- Two jobs: the fitter turns an epoxy plug by it, and touches a voltage detector to it.
- x = 0 is the plug's outer face, positive outward. The plug is 53 mm across there.
- Fitter's tool: a 24 mm hexagon socket, 30 Nm to fit and 50 at worst.
- A live metal insert ends inside the plug at x = -26.5. Keep 14 mm of epoxy between.
- In service a conductive rubber cap grips it from x = 3 to 9 with a 25.7 mm round bore, and earths it.
- Cast into the plug; it must not turn or come out.
- 30,000 a year, dry under the cap.

The socket fixes the outside, so I start from 24 mm hexagon bar. Aluminium 6061-T6 is strong enough for the spanner and conducts for the detector.

The hexagon stands 9 mm out of the plug and goes 12 mm in, which leaves 14.5 mm of epoxy to the live insert. Its flats continue into the resin and take the torque, so it needs no knurl. A groove 2 mm wide, cut 1 mm below the flats, fills with resin and stops it pulling out. It sits 2 mm under the surface, well away from the live side.

The buried end is turned to 23 mm round with a 3 mm radius, since hexagon corners facing the insert would concentrate the field. The outer end is chamfered to guide the socket and the cap. The corners measure 27.7 mm, so the cap's bore grips them by 1 mm a side.

The part in CadQuery (millimetres):

```python
"""Test point."""

import math
import cadquery as cq

EDGE = 0.5
TEST_AF, TEST_SUNK, TEST_PROUD = 24, 12, 9
TEST_END_D, TEST_NOSE, TEST_CHAMFER, TEST_KEY_AT, TEST_KEY_W = 23, 3, 3, 2, 2

r, clear, root = TEST_END_D / 2, TEST_END_D / 2 + TEST_CHAMFER, TEST_AF / 2 - 1
nose, key = TEST_NOSE - TEST_SUNK, -TEST_KEY_AT

# A half section to revolve: (along the axis, radius)
turned = (
    cq.Workplane("XZ")
    .moveTo(-TEST_SUNK, 0)
    .lineTo(-TEST_SUNK, r - TEST_NOSE)
    .tangentArcPoint((TEST_NOSE, TEST_NOSE))
    .lineTo(nose + EDGE - 0.4, r)
    .tangentArcPoint((0.4, 0.4))
    .lineTo(nose + EDGE, clear)
    .lineTo(key - TEST_KEY_W, clear)
    .lineTo(key - TEST_KEY_W, root)
    .lineTo(key, root)
    .lineTo(key, clear)
    .lineTo(TEST_PROUD - TEST_CHAMFER / 2, clear)
    .lineTo(TEST_PROUD, r)
    .lineTo(TEST_PROUD, 0)
    .close()
    .revolve(360, (0, 0, 0), (1, 0, 0))
)

point = (
    cq.Workplane("YZ")
    .workplane(offset=-TEST_SUNK)
    .polygon(6, TEST_AF / math.cos(math.pi / 6))
    .extrude(TEST_SUNK + TEST_PROUD)
    .intersect(turned)
)

result = point
```
